Each breaker has four release coils, so 8,000 bobbins a year. The bobbin sits in a steel pot with a 40 mm bore, in a space 41 mm long between the pot's end and its cap. It carries either six layers of 33 turns of 1.06 mm wire or 6,600 turns of 0.17 mm wire, with a 0.6 mm wrap outside, and it guides a 22 mm steel plunger that moves 13.5 mm toward a fixed 22 mm pole. The heavier winding stays near 115 °C for as long as the line is loaded, and the plunger must still run freely after years without moving.

Radial room is what is short. Six layers and the wrap need about 7.5 mm inside the pot's 20 mm radius, and the plunger takes 11 mm. That leaves little more than 1 mm for the barrel, which I make 24.5 mm outside.

Such a thin wall at a steady 115 °C calls for PPS with 40% glass. It fills thin sections, and it keeps its size, so the bore does not close on the plunger.

The bore is 22.2 mm in the middle and widens to 22.6 mm at both ends. This is the draft for two core pins that meet halfway; a single pin would need the whole taper in one direction and guide the plunger worse. Two slides form the outside.

The flanges are 39.8 mm across and 1.5 mm thick at the barrel. They leave 38 mm for the wire, where 33 turns need about 37 mm. The 1 mm left over is too little for the start of the heavier winding, which must climb from the barrel past five more layers: with its enamel that wire is about 1.12 mm thick. Plain flanges would give it no other way out. So one flange has a slot through its full thickness, from rim to barrel, in line with a slide's travel so that the slide can form it. After six layers the other end of the wire lies at the same flange and leaves by the same slot. Side by side the two take 2.24 mm, so the slot is 4 mm wide at the barrel, which leaves room for thin sleeves, and 4.2 mm at the rim for draft.

That brings the wires only to the pot's wall. The pot's window is halfway along, and between wrap and steel there is about 0.25 mm. So I ask the pot's designer for a groove in its bore, 4 mm wide and 1.5 mm deep, from the open end to the window, which leaves 1 mm of its wall. The tag block that lines the window reaches in as far as the bore, and would stop the wires there. I ask its designer for a groove of the same width and depth in its inner face, from the edge nearest the pot's open end to the hole in its middle. The slotted flange goes toward the open end, with its slot at the groove.

The model, in CadQuery:

```python
"""Coil bobbin."""

import cadquery as cq

ROOT_R = 0.5  # corners between barrel and flanges
POT_BORE = 40
PLUNGER_D = 22
BOBBIN_L = 41
SLOT_W = 4  # passes both ends of the winding, side by side

bore, barrel, rim = PLUNGER_D / 2 + 0.1, PLUNGER_D / 2 + 1.25, POT_BORE / 2 - 0.1

# (radius, height) points, to be revolved about Z
lower = [(bore + 0.2, 0), (rim, 0), (rim, 1.4), (barrel, 1.5)]
upper = [(r, BOBBIN_L - z) for r, z in reversed(lower)]

# Lead slot in the lower flange, toward the pot's open end. A slide draws it along +x, so it widens that way.
# Its flat floor lies 0.1 above the barrel, and it is cut high enough to clear the root's radius.
floor, mouth = barrel + 0.1, POT_BORE / 2
slot = (
    cq.Workplane("XY")
    .polyline([(floor, -SLOT_W / 2), (mouth, -SLOT_W / 2 - 0.1), (mouth, SLOT_W / 2 + 0.1), (floor, SLOT_W / 2)])
    .close()
    .extrude(3, both=True)
)

bobbin = (
    cq.Workplane("XZ")
    .polyline([(bore, BOBBIN_L / 2), *lower, *upper])
    .close()
    .revolve(360, (0, 0, 0), (0, 1, 0))
    # radii in order: bore waist, bore ends, barrel, rim
    .edges(cq.selectors.RadiusNthSelector(2))
    .fillet(ROOT_R)
    .cut(slot)
)

result = bobbin
```
